Each front wheel of a garden wagon steers on an upright kingpin, and this barrel is the turning part that joins the wheel's axle to it. Heights are from the axle's centre line. The kingpin has a 15.9 mm journal between a shoulder 28 mm up and a washer 22.5 mm down. Two flanged plain bearings, 16 x 18 x 12 with 1 mm flanges, run on it and are pressed into the barrel's ends. The axle, a 15.9 mm steel bar, is welded in square to the kingpin on one side, and a steering arm, its eye cut to suit, is welded round the barrel with its underside 18 mm up. The wheel's spacer begins 12.7 mm from the kingpin's axis, and its mouth is countersunk to 22.4 mm to clear the axle's weld. The wheel puts up to 1,000 N on the axle, 72.5 mm out. It works in mud and rain; 60,000 a year.

Sawn tube with two welds avoids a casting. I start from 25 x 4 tube in S235, which stays inside the spacer's 12.7 mm. Its length is 48 mm: with the two flanges it leaves 0.5 mm of end play on the kingpin.

The wheel's moment is 1,000 N x 72.5 mm = 72.5 N·m. The bearings' middles are 37 mm apart, so each takes about 1,960 N, or 11 MPa over 16 x 11 mm. A shorter barrel would raise that, so I use all the height there is.

A 16 mm hole through one wall, 21 mm above the lower end, lets the axle sit in the barrel instead of butting against it. Welding pulls the bore out of round, so it is reamed to 18 mm afterwards, leaving a wall of 3.5 mm. The bore is masked when the knuckle is powder coated.

The model, in CadQuery:

```python
"""Kingpin bush. The knuckle's barrel. The stub axle is let into its wall.

The origin is the middle of the lower end, 21 mm below the axle's centre line.
"""

import cadquery as cq

TYRE_R = 127
LEG_D = 25
AXLE_SEAT = 16
BUSH_Z = 106
BUSH_L = 48
BUSH_BORE = 18


def sleeve(d, bore, length):
    return cq.Workplane("XY").circle(d / 2).circle(bore / 2).extrude(length)


axle_seat = (
    cq.Workplane("XZ", origin=(0, 0, TYRE_R - BUSH_Z))
    .circle(AXLE_SEAT / 2)
    .extrude(-LEG_D)
)

result = sleeve(LEG_D, BUSH_BORE, BUSH_L).cut(axle_seat)
```
